- Collects the flow round a sludge pump's impeller and sends it into a 4-inch line.
- Datum: the impeller's axis, z up from the casing's middle plane.
- Impeller: 180 mm across, vanes and shroud from z 11 to 49, 2,500 r/min, clockwise from above.
- Below: a wear plate bolts on at z -62 with four M8 on a 200 circle, at 68, 128, 248 and 308 degrees from x toward y. Its 160 mm spigot forms the chamber's floor at z -50.
- Above: a cover bolts on at z 61 with six M8 on a 214 circle, every 60 degrees from 8, centred by a 184 mm spigot.
- Outlet: 96 mm bore along x, axis at y 52, face at x 128, four M10 on 128 (y) × 68 (z).
- Sandy sludge with 38 mm stones, 3 bar at most.
- It is lifted and clamped for machining.
- 40 a year.

Pressure hardly matters: 0.3 MPa on a 115 mm radius and a 10 mm wall gives about 3.5 MPa. Sand does, so the wall is there to wear, and I choose 42CrMo4 with the volute hardened to 50 HRC.

The curved room inside can't be milled through its openings at a fair price. At 40 a year a pattern and one core pay, so it is sand cast.

The chamber has a round section of 50 mm radius and reaches 115 mm out. I set its centre 8 mm away from the outlet's side. In the middle plane, the room beyond the impeller's rim then grows from 17 mm just past the outlet to 33 mm half a turn on, while stones travel in the 61 mm below the vanes.

Both faces, the 184 and 160 mm bores and the outlet's flange are milled, because they centre the rotor and seal. Two ears with 6.6 mm holes serve for lifting and clamping.

The model, in CadQuery:

```python
"""Pump casing."""

import math
import cadquery as cq

SIDES = (-1, 1)  # left, right
PITCH = {3: 0.5, 4: 0.7, 5: 0.8, 6: 1, 8: 1.25, 10: 1.5, 12: 1.75, 16: 2}  # ISO coarse threads
CLEAR = {3: 3.4, 4: 4.5, 5: 5.5, 6: 6.6, 8: 9, 10: 11, 12: 13.5, 16: 18}  # clearance holes


def tapped(at, along, size, length):
    """A metric thread of that length and the core hole under it, as a solid to cut away."""
    pitch = PITCH[size]
    core = round((size - pitch) * 20) / 20
    depth = round(length + 1.6 * pitch + 0.3 * core, 1)
    section = [
        (0, 0),
        (size / 2, 0),
        (size / 2, length),
        (core / 2, length),
        (core / 2, depth - 0.3 * core),
        (0, depth),
    ]
    return spun(section).val().moved(cq.Location(cq.Plane(origin=at, normal=along)))


def polar(radius, angles, centre=(0, 0)):
    return [(centre[0] + radius * math.cos(math.radians(a)), centre[1] + radius * math.sin(math.radians(a))) for a in angles]


def spun(section):
    """A section (r, z) revolved about z."""
    return cq.Workplane("XZ").polyline(section).close().revolve(360, (0, 0, 0), (0, 1, 0))


PUMP_TURN = -8
CASING_LOW = -62
CASING_TOP = 61
VOLUTE_R = 65
VOLUTE_OFF = -8
CHAMBER_R = 50
CASING_WALL = 10
OUTLET_D, OUTLET_Y, OUTLET_END, OUTLET_FLANGE, OUTLET_STOCK = 96, 52, 128, (16, 156, 116), 3
CASING_MOUTH = 184
CASING_BOSS = (111, 118)
WEAR_D = 160
FEET_R, FEET_ANGLES, LID_BOLT_R, LID_BOLT_ANGLES = 100, (60, 120, 240, 300), 107, range(0, 360, 60)
FLANGE_BOLTS = [(a * 34, b * 64) for a in SIDES for b in SIDES]
CASING_TOP_HOLES = [tapped((x, y, CASING_TOP), (0, 0, -1), 8, 11) for x, y in polar(LID_BOLT_R, [a - PUMP_TURN for a in LID_BOLT_ANGLES])]
CASING_LOW_HOLES = [tapped((x, y, CASING_LOW), (0, 0, 1), 8, 12) for x, y in polar(FEET_R, [a - PUMP_TURN for a in FEET_ANGLES])]
CASING_OUTLET_HOLES = [tapped((OUTLET_END, OUTLET_Y + y, z), (-1, 0, 0), 10, 16) for z, y in FLANGE_BOLTS]
EAR_ANGLES, EAR_AT, EAR_R, EAR_T = (135 - PUMP_TURN, 315 - PUMP_TURN), 139, 13, 14  # two ears to lift the casing and clamp it by
EARS = polar(EAR_AT, EAR_ANGLES, (VOLUTE_OFF, 0))


def volute(tube_r, outlet_d, outlet_end):
    """The casing's round body and its outlet, or with smaller sizes the room inside."""
    body = (
        cq.Workplane(cq.Plane(origin=(VOLUTE_OFF, 0, 0), xDir=(-1, 0, 0), normal=(0, 1, 0)))
        .moveTo(0, -tube_r)
        .lineTo(VOLUTE_R, -tube_r)
        .threePointArc((VOLUTE_R + tube_r, 0), (VOLUTE_R, tube_r))
        .lineTo(0, tube_r)
        .close()
        .revolve(360, (0, 0, 0), (0, 1, 0))
    )
    outlet = (
        cq.Workplane(cq.Plane(origin=(0, OUTLET_Y, 0), xDir=(0, -1, 0), normal=(1, 0, 0)))
        .circle(outlet_d / 2)
        .extrude(outlet_end)
    )
    return body.union(outlet)


def casing_blank():
    """The outside as cast, with stock on the outlet's flange."""
    lean, (thick, wide, high) = math.tan(math.radians(2)), OUTLET_FLANGE
    low_boss = spun([(0, CASING_LOW), (CASING_BOSS[0], CASING_LOW), (CASING_BOSS[0] - (CASING_LOW + 5) * lean, -5), (0, -5)])
    top_boss = spun([(0, CASING_TOP), (CASING_BOSS[1], CASING_TOP), (CASING_BOSS[1] + CASING_TOP * lean, 0), (CASING_BOSS[1], -12), (0, -12)])

    back, near, far = OUTLET_END - thick - 2, OUTLET_Y - wide / 2 - 1, OUTLET_Y + wide / 2 + 1
    front = OUTLET_END + OUTLET_STOCK
    profile = (
        cq.Sketch()
        .polygon([
            (front, near),
            (front, far),
            (back, far),
            (back, OUTLET_Y),
            (back - 20, OUTLET_Y),
            (back - 12, near),  # a web joins it to the body
            (front, near),
        ])
        .vertices()
        .fillet(4)
    )
    flange = cq.Workplane("XY").placeSketch(profile).extrude(high / 2, both=True, taper=1.5)

    ears = (
        cq.Workplane("XY")
        .pushPoints(polar(EAR_AT - EAR_R, EAR_ANGLES, (VOLUTE_OFF, 0)))
        .slot2D(4 * EAR_R, 2 * EAR_R, EAR_ANGLES[0])
        .extrude(EAR_T / 2, both=True, taper=3)
    )
    return (
        volute(CHAMBER_R + CASING_WALL, high - 2, OUTLET_END - thick / 2)
        .union(low_boss)
        .union(top_boss)
        .union(flange)
        .union(ears)
    )


outlet_stock = cq.Workplane("YZ", origin=(OUTLET_END, 0, 0)).rect(500, 500).extrude(20)
mouth = cq.Workplane("XY").circle(CASING_MOUTH / 2).extrude(CASING_TOP)
wear_bore = cq.Workplane("XY").circle(WEAR_D / 2).extrude(CASING_LOW)
ear_holes = cq.Workplane("XY", origin=(0, 0, -EAR_T)).pushPoints(EARS).circle(CLEAR[6] / 2).extrude(2 * EAR_T)

casing = (
    casing_blank()
    .cut(outlet_stock)
    .cut(volute(CHAMBER_R, OUTLET_D, OUTLET_END + 1))
    .cut(mouth)
    .cut(wear_bore)
    .cut(ear_holes)
)
for cutter in CASING_TOP_HOLES + CASING_LOW_HOLES + CASING_OUTLET_HOLES:
    casing = casing.cut(cutter)

result = casing
```
